A heat sink with its power transistors, about 65 g together, stands upright on a power supply's circuit board. Two of these parts tie it down, one near each end.

Requirements:
- The sink is aluminium, with a blind hole 2 mm across and 6 mm deep in its underside for each.
- Its underside must stay 2.3 mm above the board.
- The board is 1.6 mm thick, with a 1.8 mm hole in line with each hole in the sink. It passes over a solder wave, and the joint has to hold there.
- Below the board, no more than 2 mm may stand out.
- It must stay in the sink while the group is handled before soldering, and take knocks in transport afterwards.
- 400,000 a year.

Aluminium does not take ordinary solder, so the part has to grip the sink mechanically and offer a solderable end to the board. Tinned brass does both, and a pin like this can be bought.

- **Upper end:** knurled to 2.08 for a press fit in the 2 mm hole. It goes in 5 mm, which leaves 1 mm at the bottom for chips and trapped air.
- **Collar:** 3 across and 2.3 high. It sets the sink's height, and is wider than both holes, so it seats on the board and stops the pressing at the right depth.
- **Lower end:** 1.5 across, with 0.15 all round in the board's hole for solder to rise. It reaches 3 below the board's top, so 1.4 stands out for the fillet.

CAD program (CadQuery, mm):

```python
"""Sink pin."""

import cadquery as cq

KNURL = 0.08
LEAD_L = 3
SINK_GAP = 2.3
SINK_PIN = 2
SINK_PIN_DEEP = 5
PIN_LEADS = [(0, 0, 1.5)]


def leads(table, top=1):
    body = cq.Workplane("XY", origin=(0, 0, -LEAD_L))
    for x, y, d in table:
        body = body.moveTo(x, y).circle(d / 2).extrude(LEAD_L + top)
    return body


pin = (
    leads(PIN_LEADS)
    .union(cq.Workplane("XY").circle(1.5).extrude(SINK_GAP))
    .union(
        cq.Workplane("XY")
        .circle((SINK_PIN + KNURL) / 2)
        .extrude(SINK_GAP + SINK_PIN_DEEP)
    )
)

result = pin
```
